The moving table of a linear axis, 300 a year. Datum: bed z = 0, centre; x is travel. The profile's top is z 80. Limits: 180 wide, 190 long, z 120.

- Load: DIN 508 M8 nuts, rows 130 apart.
- Roller bars below, top z 64.5: M6 screws at y ±42, x 0, ±33, ±45, entering 11 mm; 12 mm slots lead there.
- Cover bands cross at y 0 and ±42, z 88. Sliders at both ends: rails 25.6 wide, z 87.7 to 93.3, 40 long; body below 22.6 wide, 32 long.
- Two belt holders: wings 40 wide, z 88.7 to 93.3, edged by 5.8 mm round lugs; neck 22.6 wide below. M8 grub screws at y ±20, z 90.5 push them from x ±50 to ±44, 1,900 N each.
- End wipers: M5 at y ±42, z 98; M8 at y ±20, z 90.5, which close the grub screws' ports.
- Switch vane: a groove in each side, 2 deep, z 89 to 99.5.
- Side felts, 3 thick, at y ±66.

Static loads: 3,500 N normal, 3,000 N sideways; 400 Nm roll, 360 pitch, 180 yaw. Working loads reverse every stroke.

Nearly everything runs lengthwise, so one extruded section gives the T-slots, tunnels, legs and felt grooves at once. It is 160 wide, 182 long and 23.5 thick, with the load face at z 106.

Two legs, 10 mm thick, reach through the slots to the roller bars. Each hangs from a 5 mm floor under a 26 × 6 band tunnel. That floor is the weak place under reversed moments, so the leg roots are R3 and the alloy is 6061-T6. The legs are milled back to 106 mm length, and the pockets this leaves at the ends take the outer sliders.

A 5 mm slit joins the middle tunnel to two round ports and guides the holders' wings. The ports are extruded at 6.8 mm, the M8 tapping size, so they need only a tap, 49 mm deep from each end.

The T-slots' 7 mm lips suit the nuts. The plate is clear anodised.

The part in FreeCAD (millimetres):

```python
"""Carriage plate."""

import FreeCAD as App
import Part
from FreeCAD import Vector

COARSE = {5: 0.8, 6: 1}
CORE = {5: 4.2, 6: 5}
WIDTH = 160
HEIGHT = 80
BAND_YS = (-42, 0, 42)
LIP_R = 0.5  # under the lips of all extruded T-slots, so that the nuts bear flat
ROLLER_Z = 50
ROLLER_PITCH = 45
BAR_SCREW_XS = (-ROLLER_PITCH, -33, 0, 33, ROLLER_PITCH)  # the roller bars' 6.6 mm holes let each bar shift 0.3 either way before its screws are tightened
BAR_H = 29
POCKET_R = 5.5
CAR_L, CAR_Z, CAR_TOP, CAR_CORNER = 182, 82.5, 106, 1
LOAD_SLOT_Y, LOAD_SLOT = 65, (10, 7, 16.5, 13.5)  # T-slots for DIN 508 M8 nuts: mouth, lip, head, depth
CAR_GROOVE = ((0, 89), (2, 90), (2, 98.5), (0, 99.5))  # for the switch vane: depth, height
LEG_W, LEG_L, LEG_Z, LEG_THREAD, WIPER_THREAD = 10, 106, ROLLER_Z + BAR_H / 2, 14, 11.5
LEG_R, TUNNEL_R = 3, 0.5  # the legs' roots, and the corners of the tunnels over them
TUNNEL_W, TUNNEL_H, TUNNEL_Z, OPENING = 26, 6, 90.5, 23  # the bands' way through the carriage
PORT_Y, PORT_Z, PORT_D, PORT_SLIT, PORT_THREAD = 20, 90.5, 6.8, 5, 49  # M8 ports of the belt tensioner
SLIT_Z = TUNNEL_Z + (TUNNEL_H - PORT_SLIT) / 2  # the slit between the ports shares the tunnel's ceiling
WIPER_SCREW_Z = 98
WIPER_SCREWS = ((5, BAND_YS[2], WIPER_SCREW_Z), (8, PORT_Y, PORT_Z))  # thread, y, z; the large ones close the ports
SEAL_T = 3
SEAL_SQUEEZE = 0.3
SEAL_Y = 66
SIDE_SEAL_H = 6
SEAL_Z = HEIGHT - SEAL_SQUEEZE

X = Vector(1, 0, 0)
Y = Vector(0, 1, 0)
Z = Vector(0, 0, 1)


def edges_along(shape, axis):
    return [e for e in shape.Edges if abs(e.tangentAt(e.FirstParameter).dot(axis)) > 0.999]


def edges_at(shape, z):
    """The lengthwise edges at height z."""
    return [e for e in edges_along(shape, X) if abs(e.CenterOfMass.z - z) < 0.01]


def bar(y, width, low, high):
    """A bar over the carriage's whole length, centred on y."""
    return Part.makeBox(CAR_L, width, high - low, Vector(-CAR_L / 2, y - width / 2, low))


def bars(ys, width, low, high):
    """Bars over the carriage's whole length, centred on ys."""
    return [bar(y, width, low, high) for y in ys]


def tapped_hole(place, direction, d, deep):
    """A blind thread, drilled two pitches deeper."""
    thread = Part.makeCylinder(d / 2, deep, place, direction)
    return thread.fuse(Part.makeCylinder(CORE[d] / 2, deep + 2 * COARSE[d], place, direction))


def t_slot(y, mouth, lip, head, deep, floor_r, lip_r):
    slot = bar(y, head, CAR_TOP - deep, CAR_TOP - lip)
    slot = slot.makeFillet(floor_r, edges_at(slot, CAR_TOP - deep))
    slot = slot.makeFillet(lip_r, edges_at(slot, CAR_TOP - lip))
    return slot.fuse(bar(y, mouth, CAR_TOP - lip, CAR_TOP))


def carriage_outline():
    """The outline that the carriage plate and its wiper plates share."""
    points = [Vector(-CAR_L / 2, WIDTH / 2 - deep, z) for deep, z in CAR_GROOVE]
    groove = Part.Face(Part.makePolygon(points + points[:1])).extrude(X * CAR_L)
    outline = bar(0, WIDTH, CAR_Z, CAR_TOP)
    for y in (-LOAD_SLOT_Y, LOAD_SLOT_Y):
        outline = outline.cut(t_slot(y, *LOAD_SLOT, 3, LIP_R))
    outline = outline.removeSplitter()
    outline = outline.makeChamfer(CAR_CORNER, edges_at(outline, CAR_Z) + edges_at(outline, CAR_TOP))
    return outline.cut(groove).cut(groove.mirror(Vector(), Y))


plate = carriage_outline().multiFuse(bars(BAND_YS[::2], LEG_W, LEG_Z, CAR_Z)).removeSplitter()
roots = [e for e in edges_at(plate, CAR_Z) if abs(e.CenterOfMass.y) < BAND_YS[2] + LEG_W]
plate = plate.makeFillet(LEG_R, roots)

for tunnel in bars(BAND_YS, TUNNEL_W, TUNNEL_Z - TUNNEL_H / 2, TUNNEL_Z + TUNNEL_H / 2):
    plate = plate.cut(tunnel.makeFillet(TUNNEL_R, edges_along(tunnel, X)))
plate = plate.cut(bar(0, OPENING, CAR_Z, TUNNEL_Z))
plate = plate.cut(bar(0, 2 * PORT_Y, SLIT_Z - PORT_SLIT / 2, SLIT_Z + PORT_SLIT / 2))
for y in (-PORT_Y, PORT_Y):
    plate = plate.cut(Part.makeCylinder(PORT_D / 2, CAR_L, Vector(-CAR_L / 2, y, PORT_Z), X))
for seal in bars((-SEAL_Y, SEAL_Y), SEAL_T - SEAL_SQUEEZE, SEAL_Z, SEAL_Z + SIDE_SEAL_H):
    plate = plate.cut(seal)
plate = plate.removeSplitter()

# pockets for the outer sliders
pocket_l = CAR_L - LEG_L
for x in (-CAR_L / 2, CAR_L / 2):
    for y in BAND_YS[::2]:
        corner = Vector(x - pocket_l / 2, y - OPENING / 2, LEG_Z)
        pocket = Part.makeBox(pocket_l, OPENING, TUNNEL_Z - LEG_Z, corner)
        plate = plate.cut(pocket.makeFillet(POCKET_R, edges_along(pocket, Z)))

for x in BAR_SCREW_XS:
    for y in BAND_YS[::2]:
        plate = plate.cut(tapped_hole(Vector(x, y, LEG_Z), Z, 6, LEG_THREAD))

(screw_d, screw_y, screw_z), (plug_d, plug_y, plug_z) = WIPER_SCREWS
for x, inward in ((-CAR_L / 2, X), (CAR_L / 2, -X)):
    for side in (-1, 1):
        plate = plate.cut(tapped_hole(Vector(x, side * screw_y, screw_z), inward, screw_d, WIPER_THREAD))
        # the ports themselves are the core holes of the large threads
        plate = plate.cut(Part.makeCylinder(plug_d / 2, PORT_THREAD, Vector(x, side * plug_y, plug_z), inward))

result = plate.removeSplitter()
Part.show(result)
```
